- Needed: 1,000,000 a year, to guide four endless circuits of 24 balls, 1.588 mm in diameter, between an 8 mm shaft and a steel sleeve.
- Datum: axis and mid-length. Loaded balls run at 4.794 mm radius, at 0, 90, 180 and 270°, under a straight raceway 14.3 mm long.
- Sleeve bore, repeating every 90°: rib crest 11.176 mm across from −27 to 7°; straight ramp to a 12.4 mm channel floor at 28°; floor to 57°; steep flank back to the crest at 63°. Floor corners have 1 mm radii. The ribs flare away beyond the raceway.
- Flat steel rings, 20.8 mm apart, stop it endwise.
- Returning balls clear the shaft by 0.4 mm or more. No ball may fall out when the shaft is withdrawn.
- It carries no bearing load; allow 10 N endwise.
- Greased, −10 to +80 °C.

With no bearing load to carry, this can be acetal, which slides well and moulds four curved tracks in one shot. Each track opens toward its own slide, with 1° of draft.

Twenty-four balls divide into nine per lane and three per turn, at 1.62 mm a place. The 14.58 mm lane outlasts the raceway at both ends, so balls are unloading before they turn. The turn lifts them 0.5 mm, clear of the shaft.

Slots 1.38 mm wide let loaded balls touch the shaft but hold them when it is gone. The slot's edges climb through the turn and do the lifting.

The outline follows the sleeve's bore with 0.05 mm of play, so its lobes stop rotation. A length of 20.6 mm leaves 0.2 mm of end play: about 0.12 mm for growth at 80 °C, the rest for tolerance. The gate sits in a 0.3 mm recess, so its 0.2 mm stub cannot touch the end ring.

The part in FreeCAD (millimetres):

```python
"""Retainer."""

from math import cos, radians, sin, sqrt, tan
import FreeCAD as App
import Part
from FreeCAD import Vector

SHAFT_D = 8  # rod LM8
LENGTH = 24
SEAT_DEPTH = 1.6
CHANNEL_D, CHANNEL_FILLET = 12.4, 1  # room for the returning balls
RAMP_TOP, RAMP_FOOT = 7, 28  # degrees from the load lane: the rib's gentle flank, which the turns cross
KEY_FOOT, KEY_TOP = 57, 63  # degrees from the load lane: the next rib's steep flank
CIRCUITS = 4
BALL_D = 1.588
LANE_BALLS, TURN_BALLS, TRACK_PITCH = 9, 3, 1.62  # places in a lane and in a turn, and the length of one
BALL_LIFT = 0.5  # returning balls clear the shaft by this
TRACK_W, TRACK_DRAFT, FLOOR_PLAY = 1.75, 1, 0.01
SLOT_W, SLOT_TURN = 1.38, 105  # the slot's edges lift the balls over so many degrees of a turn
RETAINER_BORE, BORE_DRAFT, RETAINER_PLAY = 8.2, 0.5, 0.05
END_PLAY = 0.2  # for the retainer's tolerance and its growth at 80 C
KEYWAY_FILLET = 0.35
GATE_ANGLE, GATE_D, GATE_STUB = 54, 0.8, 0.2  # pin gate on the end of a ridge
RECESS_W, RECESS_DEPTH, RECESS_FILLET = 2, 0.3, 0.2  # keeps the gate's stub off the end ring
RACE_D = SHAFT_D + 2 * BALL_D
LOAD_R = (SHAFT_D + BALL_D) / 2
LANE_L = LANE_BALLS * TRACK_PITCH
TURN_R = TRACK_PITCH / 2 / sin(radians(90 / TURN_BALLS))
END_Z = LENGTH / 2
SEAT_Z = END_Z - SEAT_DEPTH
RETAINER_L = 2 * SEAT_Z - END_PLAY
GATE = Vector((RETAINER_BORE + CHANNEL_D) / 4, 0, RETAINER_L / 2 - RECESS_DEPTH)  # before its turn by GATE_ANGLE
ORIGIN, Z_AXIS = Vector(0, 0, 0), Vector(0, 0, 1)


def polar(radius, angle):
    return Vector(radius * cos(radians(angle)), radius * sin(radians(angle)), 0)


def arc(points):
    return Part.Arc(*points).toShape()


def line(start, end):
    return Part.LineSegment(start, end).toShape()


def flank_fillets(top_angle, foot_angle):
    """Three points of the fillet at a flank's top and of the one at its foot, each ending on the flank."""
    top, foot = polar(RACE_D / 2, top_angle), polar(CHANNEL_D / 2, foot_angle)
    along = (foot - top).normalize()
    out = Vector(along.y, -along.x, 0)
    if out.dot(top) < 0:
        out = out * -1
    flank_r = out.dot(top) - RETAINER_PLAY

    def fillet(arc_r, r):  # a negative r puts the centre outside the outline
        height = flank_r - r
        centre = out * height + along * sqrt((arc_r - r)**2 - height**2)
        radial = Vector(centre).normalize()
        middle = (radial + out).normalize()
        return [centre + direction * r for direction in (radial, middle, out)]

    return (fillet(RACE_D / 2 - RETAINER_PLAY, -KEYWAY_FILLET),
            fillet(CHANNEL_D / 2 - RETAINER_PLAY, CHANNEL_FILLET - RETAINER_PLAY))


def retainer_outline():
    """Follows the sleeve's bore, whose ribs key it against turning."""
    pitch = 360 / CIRCUITS
    ramp_top, ramp_foot = flank_fillets(RAMP_TOP, RAMP_FOOT)
    key_top, key_foot = flank_fillets(KEY_TOP, KEY_FOOT)
    floor_middle = polar(CHANNEL_D / 2 - RETAINER_PLAY, (RAMP_FOOT + KEY_FOOT) / 2)
    crest_middle = polar(RACE_D / 2 - RETAINER_PLAY, pitch)
    next_ramp = App.Rotation(Z_AXIS, pitch).multVec(ramp_top[0])
    edges = [
        arc(ramp_top),
        line(ramp_top[2], ramp_foot[2]),
        arc(ramp_foot[::-1]),
        arc([ramp_foot[0], floor_middle, key_foot[0]]),
        arc(key_foot),
        line(key_foot[2], key_top[2]),
        arc(key_top[::-1]),
        arc([key_top[0], crest_middle, next_ramp]),
    ]
    return Part.Face(Part.Wire([e.rotated(ORIGIN, Z_AXIS, i * pitch) for i in range(CIRCUITS) for e in edges]))


def turn_point(angle):
    """A ball's centre in the upper turn: 0 degrees on the load lane, 180 on the return lane."""
    across = (1 - cos(radians(angle))) / 2
    y, r = 2 * TURN_R * across, LOAD_R + BALL_LIFT * across
    return Vector(sqrt(r**2 - y**2), y, LANE_L / 2 + TURN_R * sin(radians(angle)))


def full_track():
    """The room of one oval track, open toward +x."""
    centre_x = (TRACK_W - BALL_D) / 2 - FLOOR_PLAY
    dx, dy = cos(radians(TRACK_DRAFT)), sin(radians(TRACK_DRAFT))
    x, y = centre_x - TRACK_W / 2 * dy, TRACK_W / 2 * dx
    far_x, far_y = x + TRACK_W * dx, y + TRACK_W * dy
    section = Part.Wire([
        arc([Vector(x, y, 0), Vector(centre_x - TRACK_W / 2, 0, 0), Vector(x, -y, 0)]),
        line(Vector(x, -y, 0), Vector(far_x, -far_y, 0)),
        line(Vector(far_x, -far_y, 0), Vector(far_x, far_y, 0)),
        line(Vector(far_x, far_y, 0), Vector(x, y, 0)),
    ])
    sections = [
        section.transformed(App.Placement(turn_point(angle), App.Rotation(Vector(1, 0, 0), -angle)).toMatrix())
        for angle in range(0, 181, 15)
    ]
    turn = Part.makeLoft(sections, True, False, False, 8)
    load_lane, return_lane = (Part.Face(s).extrude(Vector(0, 0, -LANE_L)) for s in (sections[0], sections[-1]))
    return turn.fuse([load_lane, return_lane, turn.mirror(ORIGIN, Z_AXIS)])


def full_bore():
    """The retainer's drafted bore, narrowest at the middle plane."""
    end_d = RETAINER_BORE + RETAINER_L * tan(radians(BORE_DRAFT))
    half = Part.makeCone(RETAINER_BORE / 2, end_d / 2, RETAINER_L / 2)
    return half.fuse(half.mirror(ORIGIN, Z_AXIS))


def full_slot():
    """Lets the loaded balls reach the shaft, but not fall through."""
    def around(radius, angle):
        a = radians(angle)
        return Vector(0, TURN_R - radius * cos(a), LANE_L / 2 + radius * sin(a))

    w = SLOT_W / 2
    inner = [around(TURN_R - w, angle) for angle in (0, SLOT_TURN / 2, SLOT_TURN)]
    outer = [around(TURN_R + w, angle) for angle in (0, SLOT_TURN / 2, SLOT_TURN)]
    tip = around(TURN_R, SLOT_TURN) + Vector(0, sin(radians(SLOT_TURN)), cos(radians(SLOT_TURN))) * w
    profile = Part.Wire([
        line(outer[0], Vector(0, -w, 0)),
        line(Vector(0, -w, 0), Vector(0, w, 0)),
        line(Vector(0, w, 0), inner[0]),
        arc(inner),
        arc([inner[2], tip, outer[2]]),
        arc(outer[::-1]),
    ])
    half = Part.Face(profile).extrude(Vector(LOAD_R, 0, 0))
    return half.fuse(half.mirror(ORIGIN, Z_AXIS)).removeSplitter()


def gate_recess():
    """A notch across the retainer's upper face, round the gate's stub."""
    recess = Part.makeBox(CHANNEL_D / 2, RECESS_W, 2 * RECESS_DEPTH, Vector(0, -RECESS_W / 2, GATE.z))
    floor_edges = [e for e in recess.Edges if e.BoundBox.XLength > RECESS_W and e.CenterOfMass.z < RETAINER_L / 2]
    recess = recess.makeFillet(RECESS_FILLET, floor_edges)
    recess = recess.cut(Part.makeCylinder(GATE_D / 2, GATE_STUB, GATE))
    return recess.rotated(ORIGIN, Z_AXIS, GATE_ANGLE)


retainer = retainer_outline().extrude(Vector(0, 0, RETAINER_L)).translated(Vector(0, 0, -RETAINER_L / 2))
retainer = retainer.cut(full_bore())
track, slot = full_track(), full_slot()
for i in range(CIRCUITS):
    for tool in (track, slot):
        retainer = retainer.cut(tool.rotated(ORIGIN, Z_AXIS, i * 360 / CIRCUITS))
retainer = retainer.cut(gate_recess())

result = retainer
Part.show(result)
```
